- Closes the open end of a horizontal aluminium rail on a laboratory rig and covers its sawn edges, where people reach past.
- Datum: the rail's axis at its end face. The section is a tube, 78 outside and 71 inside, with four diagonal ribs ending at the corners of a 95 mm square, where their tips are rounded to 1 mm.
- The end face has four M6 threads, 16 deep, at (±30.5, ±30.5).
- The base plate below reaches 20 mm past the rail's end; the cap should stay inside that edge.
- Load: knocks by hand only.
- Indoors, with water splashes.
- Needed: 2 a year.

The cap must hide a 95 mm square section and leave nothing sharp to catch a sleeve. It is milled from 6061-T6 plate and anodised black, which suits two pieces a year and stands splashes.

The outline is the rail's own 95 mm square with the same 1 mm corners, so each rib's tip is covered to its end. Corners of 3 mm would leave the last 0.8 mm of four sawn tips bare where people reach past. The cap is 11 thick, well inside the 20 mm of base plate beyond the rail. Its face falls in a dome of 360 radius from 11 mm to about 6 at the corners, which keeps the outer edges low. A 62 mm recess, 1.5 deep, lies in the middle. The edges round the face, the recess and the counterbores have a 0.5 mm chamfer, because left sharp they could catch a sleeve. So has the back edge between the ribs, where it stands up to 8.5 mm out from the tube. There the chamfer takes the middle 80 mm of each side, and the 10 mm wide ribs begin 40.4 mm from the middle; across the rib tips the edge stays square, so that they remain covered.

With no working load, two of the four threads are enough, on one diagonal. The M6 heads sit in counterbores with 2 mm of metal under them. Their tops are at 8 mm, below the dome at that radius, so they don't stand out. A 16 mm screw then reaches 14 mm into the 16 mm thread.

CAD program (CadQuery, mm):

```python
"""End cap."""

import math
import cadquery as cq

CLEARANCE = {2.5: 2.9, 3: 3.4, 4: 4.5, 5: 5.5, 6: 6.6, 8: 9.0}
COUNTERBORE = {3: 6.0, 4: 8.0, 5: 9.5, 6: 11.0}
RAIL = 95  # X95 optical rail
RAIL_HOLES = 61  # X95 end pattern, M6
CAP_T, CAP_DISC, CAP_RECESS, CAP_R, CAP_SEAT_Z, CAP_DOME_R = 11, 62, 1.5, 1, 2, 360  # corners as round as the rail's
CAP_EDGE, CAP_BACK_L = 0.5, 80  # chamfer of the edges in reach; its length on each side of the back, between the rib tips

CAP_SCREWS = [(s * RAIL_HOLES / 2, -s * RAIL_HOLES / 2) for s in (-1, 1)]

dome_z = CAP_T - math.sqrt(CAP_DOME_R**2 - (CAP_DISC / 2 + CAP_EDGE) ** 2)  # the dome's centre
# the ball lies on its side, which keeps its seam off the face
ball = cq.Workplane("XZ", origin=(0, 0, dome_z)).sphere(CAP_DOME_R)
recess = cq.Workplane("XY", origin=(0, 0, CAP_T - CAP_RECESS)).cylinder(
    CAP_T, CAP_DISC / 2, centered=(True, True, False)
)

square = cq.Face.makePlane(RAIL, RAIL)
outline = square.fillet2D(CAP_R, square.Vertices())
cap = (
    cq.Workplane(obj=cq.Solid.extrudeLinear(outline, cq.Vector(0, 0, 2 * CAP_T)))
    .intersect(ball)
    .cut(recess)
)

# chamfer of the back edge between the ribs
bar = cq.Workplane("XZ").polygon(4, 2 * CAP_EDGE).extrude(CAP_BACK_L / 2, both=True).val()
bars = cq.Workplane("XY").polarArray(RAIL / 2, 0, 360, 4).eachpoint(lambda loc: bar.moved(loc))
cap = cap.cut(bars)

cap = (
    cap.copyWorkplane(cq.Workplane("XY", origin=(0, 0, CAP_T)))
    .pushPoints(CAP_SCREWS)
    .hole(CLEARANCE[6], CAP_T)
    .pushPoints(CAP_SCREWS)
    .hole(COUNTERBORE[6], CAP_T - CAP_SEAT_Z)
)

# round the face, the recess and the counterbores
result = cap.faces("%SPHERE").edges().chamfer(CAP_EDGE)
```
